A pinion shaft for the first roll axis of a robot's wrist, 300 a year. Zero is the front face of its needle bearing.

- Bearings: a needle bearing without inner ring, for a Ø22 shaft, 13 wide, behind zero. A 17 × 30 × 7 ball bearing, whose rear face is 60 behind.
- Driven wheel: 68 teeth, module 1.5, axis 63.75 away, rim from 33.5 to 42.5 ahead.
- Two more wheels, Ø105, turn on that same axis between 6.5 and 32 ahead. Don't touch them.
- Drive comes from a tube that starts 62.5 behind: a Ø15 bore, 17 deep, then an 18 mm internal spline with 16 teeth, module 0.8, 25° flanks, made for a shaft with a profile shift of +0.2.

The shaft transmits 12.8 N m, and 32 at starts, both ways, in grease.

The other two wheels stand between the bearings and the teeth, so the pinion has to overhang. They come within 63.75 − 52.5 = 11.25 mm of the shaft's axis. A neck of Ø21.5 leaves them 0.5 mm, and also gives the hob its run-out.

The centre distance fixes 17 teeth. They are 10 mm wide, for a 9 mm wheel. At 12.8 N m the tooth load is 1.07 kN. With 44.5 mm of overhang and 50 mm between the bearings, the needles carry 2.0 kN and the ball bearing 0.95 kN.

The needles run on the shaft itself, so it is 16MnCr5, turned, hobbed, case-hardened and ground. A step locates the ball bearing, and a circlip groove holds it from behind.

The tail has a Ø15.04 seat for a press fit in the tube and a hobbed spline for the torque. The Ø11 neck between them is the weakest section: 32,000 / 261 = 122 MPa in torsion at starts.

The model, in build123d:

```python
"""Roll pinion shaft, along z. The brief's zero lies at z = -132.5, and ahead is +z."""

import math
from functools import cache
from build123d import *

LEAD = 0.5  # lead-in chamfers
TIGHT = 0.02  # on the radius of a pressed shaft
GAP = 0.5
WRIST_MODULE = 1.5
WRIST_PINION = 17
WHEEL_TEETH = {"roll": (-99, -90), "bend": (-110.5, -100.5), "tool": (-126, -116)}
BEVEL_MODULE = 2.5
BACKLASH = {2: 0.16, WRIST_MODULE: 0.12, BEVEL_MODULE: 0.12}
PINION_NEEDLE, PINION_BALL = (22, 30, 13), (17, 30, 7)  # RNA4903, which runs on the shaft itself; 6903
PINION_SHOULDER, PINION_NECK_R, PINION_STEP = -132.5, 10.75, (10, 2)  # the step bears on the ball bearing's inner ring
PINION_PILOT, PINION_RUN_OUT, PINION_SPLINE = (7.5, 8), 9, 17  # the tail: a press seat for the tube, a neck for the hob, and the spline
PINION_SPACER = 40
SPLINE = (14, 0.8, 16)
SPLINE_SHIFT = 0.2
SPLINE_FLANK = {"gearbox": 30, "pinion": 25}  # DIN 5480 at the gearbox; the pinion's end has the flank and the full depth of a gear hob


def tan(angle):
    return math.tan(math.radians(angle))


def polar(r, angle):
    return r * math.cos(math.radians(angle)), r * math.sin(math.radians(angle))


def level(z, up=1):
    return Plane((0, 0, z), (1, 0, 0), (0, 0, up))


def outline(points, plane=Plane.XZ):
    return plane * Face(Wire.make_polygon([(*p, 0) for p in points]))


def broken(points):
    """The corners of a turned section; a third number chamfers that corner."""
    out = []
    for before, p, after in zip(points[-1:] + points, points, points[1:] + points[:1]):
        if len(p) == 2:
            out.append(p)
        else:
            out += [tuple(p[i] + (q[i] - p[i]) * p[2] / math.dist(p[:2], q[:2]) for i in (0, 1)) for q in (before, after)]
    return out


def turn(section, at=Plane.XY, mode=Mode.ADD):
    revolve(at * outline(section), Axis(at.origin, at.z_dir), mode=mode)


def band(inner, outer, z0, z1, edge=0):
    return broken([(*p, edge) if edge else p for p in ((inner, z0), (outer, z0), (outer, z1), (inner, z1))])


def flank(module, teeth, radius):
    """Half the angle that an involute tooth of 20 degrees covers at a radius."""
    base = module * teeth / 2 * math.cos(math.radians(20))
    roll = math.acos(min(base / radius, 1))
    return 90 / teeth - math.degrees(BACKLASH[module] / (2 * module * teeth) + math.tan(roll) - roll - tan(20)) - 20


def tooth_gaps(module, teeth):
    """The gaps of a spur gear that has a tooth on +x."""
    pitch, half = module * teeth / 2, 180 / teeth
    root = pitch - 1.25 * module
    side = [(r, half - flank(module, teeth, r)) for r in (pitch + k * module for k in (-0.85, -0.4, 0.4, 1.25))]
    side.insert(0, (root, max(side[0][1] - math.degrees(0.22 * module / root), half / 12)))
    left, right = ([Vector(*polar(r, half + way * a)) for r, a in side] for way in (1, -1))
    gap = Face(Wire([Edge.make_spline(left), Edge.make_line(left[-1], right[-1]), Edge.make_spline(right), Edge.make_line(right[0], left[0])]))
    return [Rot(0, 0, 2 * half * k) * gap for k in range(teeth)]


def hob(module, teeth, z0, z1):
    add([Solid.extrude(Pos(0, 0, z0 - 0.5) * gap, (0, 0, z1 - z0 + 1)) for gap in tooth_gaps(module, teeth)], mode=Mode.SUBTRACT)


PINION_FLOOR = PINION_SHOULDER - PINION_NEEDLE[2] - PINION_SPACER - PINION_BALL[2]
SHAFT_CLIP = (16.2, 1)  # groove and thickness, DIN 471 17
TAIL_Z = PINION_FLOOR - 2.5  # shoulder behind a pinion shaft's circlip
TAIL_END = TAIL_Z - PINION_PILOT[1] - PINION_RUN_OUT - PINION_SPLINE
SPLINE_R, SPLINE_PITCH_R = SPLINE[0] / 2, SPLINE[1] * SPLINE[2] / 2
HOBBED_TIP_R, HOBBED_ROOT_R = (SPLINE_PITCH_R + SPLINE[1] * (SPLINE_SHIFT + k) for k in (1, -1.25))


def spline_sides(end, root, tip, play=0):
    """Three points on each involute flank of a spline, in turn round it; a tooth of the shaft lies on +x."""
    angle = SPLINE_FLANK[end]
    base, thick = polar(SPLINE_PITCH_R, angle)[0], SPLINE[1] * (math.pi / 2 + 2 * SPLINE_SHIFT * tan(angle)) + play
    rolls = [(r, math.acos(min(base / r, 1))) for r in (root, (root + tip) / 2, tip)]
    side = [(r, math.degrees(thick / (2 * SPLINE_PITCH_R) + tan(angle) - math.tan(roll) + roll) - angle) for r, roll in rolls]
    return [[polar(r, 360 * k / SPLINE[2] - way * half) for r, half in side[::way]] for k in range(SPLINE[2]) for way in (1, -1)]


def spline_section(z, end, *radii):
    sides = spline_sides(end, *radii)
    return level(z) * Face(Wire([edge for a, b in zip(sides, sides[1:] + sides[:1]) for edge in (Edge.make_three_point_arc(*a), Edge.make_line(a[-1], b[0]))]))


def cut_spline(end, root, tip, z0, z1):
    """Outside teeth, on a blank of their tips' size."""
    extrude(level(z0) * Face(Wire.make_circle(tip + 0.5)) - spline_section(z0, end, root, tip + 0.1), z1 - z0, dir=(0, 0, 1), mode=Mode.SUBTRACT)


def pinion_teeth(axis):
    return WHEEL_TEETH[axis][0] - GAP, WHEEL_TEETH[axis][1] + GAP


PINION_TIP_R, RACE_R, PINION_BALL_TO = WRIST_MODULE * (WRIST_PINION + 2) / 2, PINION_NEEDLE[0] / 2, PINION_FLOOR + PINION_BALL[2]


def pinion_shaft_section(axis):
    (z0, z1), journal, pilot, seat, (step, long) = pinion_teeth(axis), PINION_BALL[0] / 2, PINION_PILOT[0] + TIGHT, TAIL_Z - PINION_PILOT[1], PINION_STEP
    return broken([(0, TAIL_END), (HOBBED_TIP_R, TAIL_END, LEAD), (HOBBED_TIP_R, seat - 0.5), (pilot, seat + 0.5), (pilot, TAIL_Z), (journal, TAIL_Z, 0.2), (journal, PINION_BALL_TO), (step, PINION_BALL_TO),
                   (RACE_R, PINION_BALL_TO + long), (RACE_R, z0), (PINION_TIP_R, z0, LEAD), (PINION_TIP_R, z1, LEAD), (0, z1)])


def pinion_grooves(axis):
    """The necks in which the two hobs run out, and the circlip's groove."""
    return [band(HOBBED_ROOT_R - 0.06, SPLINE_R + 1, TAIL_END + PINION_SPLINE, TAIL_Z - PINION_PILOT[1]), band(PINION_NECK_R, PINION_TIP_R, PINION_SHOULDER, pinion_teeth(axis)[0]),
            band(SHAFT_CLIP[0] / 2, PINION_BALL[0] / 2 + 1, PINION_FLOOR - SHAFT_CLIP[1] - 0.1, PINION_FLOOR)]


@cache
def make_pinion_shaft(axis):
    with BuildPart() as shaft:
        turn(pinion_shaft_section(axis))
        for neck in pinion_grooves(axis):
            turn(neck, mode=Mode.SUBTRACT)
        cut_spline("pinion", HOBBED_ROOT_R, HOBBED_TIP_R, TAIL_END - 1, TAIL_END + PINION_SPLINE + 1)
        hob(WRIST_MODULE, WRIST_PINION, *pinion_teeth(axis))
    return shaft.part


result = make_pinion_shaft('roll')
```
